The pivot of a folding drone arm. It stands upright in a block 46 mm high, and heights are measured down from the block's top face.

- The block's two ears, each 11 mm high, are reamed 8.00 mm.
- Between them turns the arm's lug, 24 mm high, in a bronze bush of 8.07 mm bore.
- In flight 55 N m of bending crosses the hinge. A lock beside the pin shares it; allow half for the pin.
- It must not turn in the ears or work out in either direction, yet a crew must be able to drive it out to change an arm.
- Rain and spray; 240 a year.

One diameter has to do two jobs: grip the ears and run in the bush. Ground to 8.02 mm, the shank is a light press in 8.00 mm ears and still has 0.05 mm of play in the bush.

Half the bending, 27.5 N m, is held by the ears some 35 mm apart, so each pushes with about 790 N. That bends the pin by 7.5 N m where the lug loads it, or 150 MPa on 50 mm³. Stainless 303 takes that, resists the spray and turns cleanly.

An 11 mm head, 1.5 mm thick, stops it from dropping through. At the foot a 6 mm groove begins 46.05 mm down, just past the block, for a snap clip. With the clip off, a punch drives the pin up and out. The last 0.6 mm is chamfered to find the holes. Shank and groove are turned in one chucking before grinding.

The model, in build123d:

```python
"""Hinge pin. Hangs from z = 0 by its head. With its clip off, it is driven out to change an arm."""

from build123d import *

BLOCK_H = 46
PIN_D = 8


def outline(points, plane=Plane.XY):
    """A sketch through corners (x, y) or (x, y, radius)."""
    with BuildSketch(plane) as sketch:
        Polygon(*[p[:2] for p in points], align=None)
        for x, y, radius in (p for p in points if len(p) > 2 and p[2]):
            fillet(sketch.vertices().sort_by_distance((x, y, 0))[0], radius)
    return sketch.sketch


def turned(profile, axis=Axis.Z, mode=Mode.ADD):
    """Revolves corners (diameter, place along the axis) about Z or X."""
    if axis == Axis.Z:
        revolve(outline([(d / 2, *rest) for d, *rest in profile], Plane.XZ), axis, mode=mode)
    else:
        revolve(outline([(along, d / 2) for d, along in profile]), axis, mode=mode)


PIN_SHANK, PIN_HEAD, PIN_GROOVE_D, PIN_GROOVE, PIN_END = PIN_D + 0.02, (11, 1.5), 6, (BLOCK_H + 0.05, BLOCK_H + 0.8), BLOCK_H + 2.5  # groove for DIN 6799

(head_d, head_t), (near, far) = PIN_HEAD, PIN_GROOVE
with BuildPart() as pin:
    turned([(0, head_t), (head_d, head_t), (head_d, 0), (PIN_SHANK, 0), (PIN_SHANK, -near), (PIN_GROOVE_D, -near), (PIN_GROOVE_D, -far), (PIN_SHANK, -far),
            (PIN_SHANK, 0.6 - PIN_END), (PIN_SHANK - 1.2, -PIN_END), (0, -PIN_END)])

result = pin.part
```
